Lumpy sacks pass under a heavy drum that rolls them flat. This is the axle on which the drum turns.

- Drum: a tube 280 mm long. In each end sits a 10 mm disc with a 20.2 mm bore, flush with the tube's end. The discs are welded to the axle.
- Bearings: one flanged unit on each side, for a 20 mm shaft, with set screws in the inner ring. Measured from the drum's middle, the inner rings lie between 187 and 218 mm.
- Speed: about 56 rpm.
- Load: the swinging frame's weight and the push of a 50 kg sack, together about 400 N, shared by both ends.
- Dusty hall, two shifts a day.
- One per machine, 120 a year.

Each end carries 200 N, and from disc to the bearing's middle the lever is 60 mm. On a 20 mm bar that bends with 12,000 / 785 = 15 MPa, so plain S235 is ample and the standard bearing size needs no step.

Bright bar already has the diameter and surface that the bearings ask for. It is cut to length and both ends are finished on the lathe. The bar runs right through the drum, which lines up the two discs and the two bearings by itself; two stub axles would have to be aligned while welding.

At 438 mm it ends 219 mm from the middle, just past the inner rings, so their set screws have full bar beneath them. The diameter is 19.98 mm, which slides into the rings and leaves 0.2 mm for the discs before welding. Chamfers of 0.5 mm help it in. The bearing seats are masked when the drum is coated.

CAD program (OpenSCAD, mm):

```openscad
// Flattener axle. It lies along z, with the origin at one end; the drum's middle is at z = 219.

$fn = 96;

SLIP = 0.02;
LEAD_IN = 0.5;
AXLE_D = 20;
AXLE_END = 34;
SWING_Y = 175;
SWING_PLATE_T = 10;
PRESS_AXLE_Y = SWING_Y + SWING_PLATE_T + AXLE_END;

function shaft_profile(diameter, length) = [
    [diameter / 2 - LEAD_IN, 0],
    [diameter / 2, LEAD_IN],
    [diameter / 2, length - LEAD_IN],
    [diameter / 2 - LEAD_IN, length]
];

module plain_shaft(diameter, length) {
    rotate_extrude()
        polygon(concat([[0, 0]], shaft_profile(diameter, length), [[0, length]]));
}

plain_shaft(AXLE_D - SLIP, 2 * PRESS_AXLE_Y);
```
